- First gear on the motor of a micro servo; runs both ways at up to 18,000 rpm with 1.9 mN m at stall.
- Datum: the motor's front face.
- Motor shaft: 0.8 mm across, ends 2.3 mm above the datum. A 3.6 mm nose round it stands 0.8 mm high and does not turn.
- Mating wheel: 47 teeth, module 0.2, 20°, shifted in by 0.45 module, 5.6 mm from the shaft. Its teeth lie from 1.04 to 1.54 mm above the datum.
- The wheel is lowered into mesh from above, after this gear is in place.
- A fixed floor round the nose is level with its end; over that, the space is free up to 3 mm above the datum.
- Greased, in a closed case. Yearly need: 100,000.

Centres of 5.6 mm at module 0.2 leave 9 teeth for this gear. They are shifted out by 0.45 module to match the wheel, which also nearly frees them of undercut.

The tooth force is small, 1.9 mN m / 0.9 mm = 2.1 N, but each tooth meets the wheel 300 times a second, so wear decides the material: hardened 42CrMo4. Teeth this fine are below the hobs to hand, and metal injection moulding forms them at this volume.

The bore is reamed to 0.79 mm, a press fit on the 0.8 mm shaft. Only 0.35 mm of steel lies between bore and tooth root, so it is tempered to about 38 HRC to keep that ring from cracking.

It is 1.2 mm long though the wheel is 0.5 mm wide; the rest is grip on the shaft. Pressed on 0.9 mm above the datum, it clears the nose. Its upper end is bevelled by 0.3 mm so the wheel slides into mesh.

The part in build123d (millimetres):

```python
"""Motor pinion. Its lower end is at z = 0, which is 0.9 above the motor's front face."""

import math
from collections import namedtuple
from build123d import *

LEAD_IN, SMALL_LEAD_IN = 0.3, 0.15  # the smaller where a rim is too thin for the other
Teeth = namedtuple("Teeth", "module count shift thinning topping", defaults=[0])
PRESSURE_ANGLE, SHIFT = 20, 0.45
PINION_THINNING = 0.015
PINION_TOPPING = 0.035
MOTOR_TEETH = Teeth(0.2, 9, SHIFT, PINION_THINNING, PINION_TOPPING)
MOTOR_PINION_L = 1.2
CHAMFER = 0.1
MOTOR_PINION_BORE = 0.79


def tip_d(teeth):
    return teeth.module * (teeth.count + 2 + 2 * teeth.shift) - 2 * teeth.topping


def root_d(teeth):
    return teeth.module * (teeth.count - 2.5 + 2 * teeth.shift)


def tooth_gaps(teeth):
    """The round-bottomed gaps between the teeth of an involute gear, with a tooth on +x."""
    angle = math.radians(PRESSURE_ANGLE)
    pitch_r = teeth.module * teeth.count / 2
    base_r = pitch_r * math.cos(angle)
    root_r = root_d(teeth) / 2
    foot_r = root_r + 0.2 * teeth.module
    tip_r = tip_d(teeth) / 2
    tooth = teeth.module * (math.pi / 2 + 2 * teeth.shift * math.tan(angle)) - teeth.thinning

    def flank(r, side):
        roll = math.acos(min(base_r / r, 1))
        half_tooth = tooth / (2 * pitch_r) + (math.tan(angle) - angle) - (math.tan(roll) - roll)
        half_gap = math.pi / teeth.count - half_tooth
        return r * math.cos(half_gap), side * r * math.sin(half_gap)

    start_r = max(base_r, foot_r)
    radii = [start_r + (tip_r + 0.01 - start_r) * (k / 4) ** 1.5 for k in range(5)]
    with BuildSketch(mode=Mode.PRIVATE) as gap:
        with BuildLine():
            for side in (-1, 1):
                Spline([flank(r, side) for r in radii])
                if base_r > foot_r:
                    Line(flank(foot_r, side), flank(base_r, side))
            ThreePointArc(flank(foot_r, -1), (root_r, 0), flank(foot_r, 1))
            Polyline(flank(radii[-1], -1), (tip_r + teeth.module, 0), flank(radii[-1], 1))
        make_face()
    with BuildSketch(mode=Mode.PRIVATE) as gaps:
        with PolarLocations(0, teeth.count, start_angle=180 / teeth.count):
            add(gap.sketch)
    return gaps.sketch


def turned(outline):
    """A solid of revolution about z, from the (radius, height) corners of its half section."""
    with BuildPart(mode=Mode.PRIVATE) as solid:
        with BuildSketch(Plane.XZ):
            Polygon(*outline, align=None)
        revolve(axis=Axis.Z)
    return solid.part


def mouth(d, z, way, lead_in=LEAD_IN):
    """The lead-in of a round hole that opens at z and runs up (1) or down (-1) from there."""
    return turned([(0, z), (d / 2 + lead_in, z), (d / 2, z + way * lead_in), (0, z + way * lead_in)])


def toothed(outline, teeth, bore, mouth_on_top=False, lead_in=SMALL_LEAD_IN):
    """A gear from its blank's outline: teeth right through, and a bore with a lead-in on the side from which its shaft comes."""
    length = outline[-1][1]
    with BuildPart(mode=Mode.PRIVATE) as gear:
        add(turned([(bore / 2, 0), *outline, (bore / 2, length)]))
        if lead_in:
            add(mouth(bore, length, -1, lead_in) if mouth_on_top else mouth(bore, 0, 1, lead_in), mode=Mode.SUBTRACT)
        extrude(tooth_gaps(teeth), amount=length, dir=(0, 0, 1), mode=Mode.SUBTRACT)
    return gear.part


bore = MOTOR_PINION_BORE
lead_in = CHAMFER

tip_r = tip_d(MOTOR_TEETH) / 2

result = toothed([(tip_r, 0), (tip_r, MOTOR_PINION_L - LEAD_IN), (tip_r - LEAD_IN, MOTOR_PINION_L)], MOTOR_TEETH, bore, lead_in=lead_in)
```
